- End plate of a ball guide: it knocks swarf off the rail, holds a rubber wiper against a plastic cover, and holds that cover in the open rear pocket of a steel table.
- Datum: the table's rear face, rail centreline, ball plane.
- Rail: 29 mm wide, top at z 3, with 3 mm raceways at y ±15, z 0. No contact allowed.
- Table: rear face 45 mm wide, top at z 11; M2 threads at y ±8, z 7.5.
- Cover: pilot holes for 2 mm screws at y ±19.7, z 1.3.
- The fixed body's top lies at z -4.
- Behind the datum, 3 mm is free up to a mounting plate. The end stop can use up 1.2 mm of it. Screw heads count.
- 3,000 a year, in dust and light swarf.

Only 1.8 mm remains behind the table when the end stop is fully pressed. A 1.5 mm sheet leaves 0.3 mm, provided no screw head stands out. All four holes are therefore 2.4 mm with 4.4 mm countersinks, 1 mm deep, and the heads lie flush.

The plate is 45 mm wide, like the table's rear face, and runs from z -2.7 to 10.4. That covers the pocket, reaches both screw pairs and stays 1.3 mm above the body. The notch clears the rail by 0.8 mm at each side and 1.1 mm on top. A round tooth of 1.8 mm reaches 0.4 mm into each raceway, where swarf would do most harm, without touching it.

304 stainless needs no coating. The outline is laser cut, which needs no tool, and the holes are drilled and countersunk in a jig.

The model, in build123d:

```python
"""Rear scraper."""

from build123d import *

ROW_Y = 15
SCRAPER_SCREW_Y = 8
SCRAPER_SCREW_Z = 7.5
COVER_SCREW_Y, COVER_SCREW_Z = 19.7, 1.3
SCRAPER_T, SCRAPER_W, SCRAPER_BOTTOM, SCRAPER_TOP, SCRAPER_R, SCRAPER_FOOT_R = 1.5, 45, -2.7, 10.4, 1.2, 0.8
NOTCH_W, NOTCH_TOP = 30.6, 4.1
TOOTH_D = 1.8  # reaches into the raceway
SMALL_CLEAR, SMALL_SINK_D = 2.4, 4.4  # ISO 15065: the heads lie flush
SIDES = (-1, 1)
LOW = (Align.CENTER, Align.MIN)


def straddle(width, bottom, top, corner, notch_w, notch_top, tooth_d, root=0, foot=0):
    """An outline that straddles the rail, with a tooth in each raceway."""
    with BuildSketch() as section:
        with Locations((0, bottom)):
            Rectangle(width, top - bottom, align=LOW)
        fillet(section.vertices().group_by(Axis.Y)[-1], corner)
        with Locations((0, bottom)):
            Rectangle(notch_w, notch_top - bottom, align=LOW, mode=Mode.SUBTRACT)
        if root:
            fillet(section.vertices().group_by(Axis.Y)[1], root)
        if foot:
            fillet(section.vertices().group_by(Axis.Y)[0], foot)
        with Locations(*[(s * ROW_Y, 0) for s in SIDES]):
            Circle(tooth_d / 2)
    return section.sketch


def rear_scraper_outline():
    return straddle(SCRAPER_W, SCRAPER_BOTTOM, SCRAPER_TOP, SCRAPER_R, NOTCH_W, NOTCH_TOP, TOOTH_D, foot=SCRAPER_FOOT_R)


def rear_scraper_holes():
    return [(s * y, z) for s in SIDES for y, z in ((SCRAPER_SCREW_Y, SCRAPER_SCREW_Z), (COVER_SCREW_Y, COVER_SCREW_Z))]


with BuildPart() as scraper:
    with BuildSketch(Plane.YZ):
        add(rear_scraper_outline())
    extrude(amount=SCRAPER_T)
    with Locations(Plane.YZ.offset(SCRAPER_T)):
        with Locations(*rear_scraper_holes()):
            CounterSinkHole(SMALL_CLEAR / 2, SMALL_SINK_D / 2, counter_sink_angle=90)

result = scraper.part
```
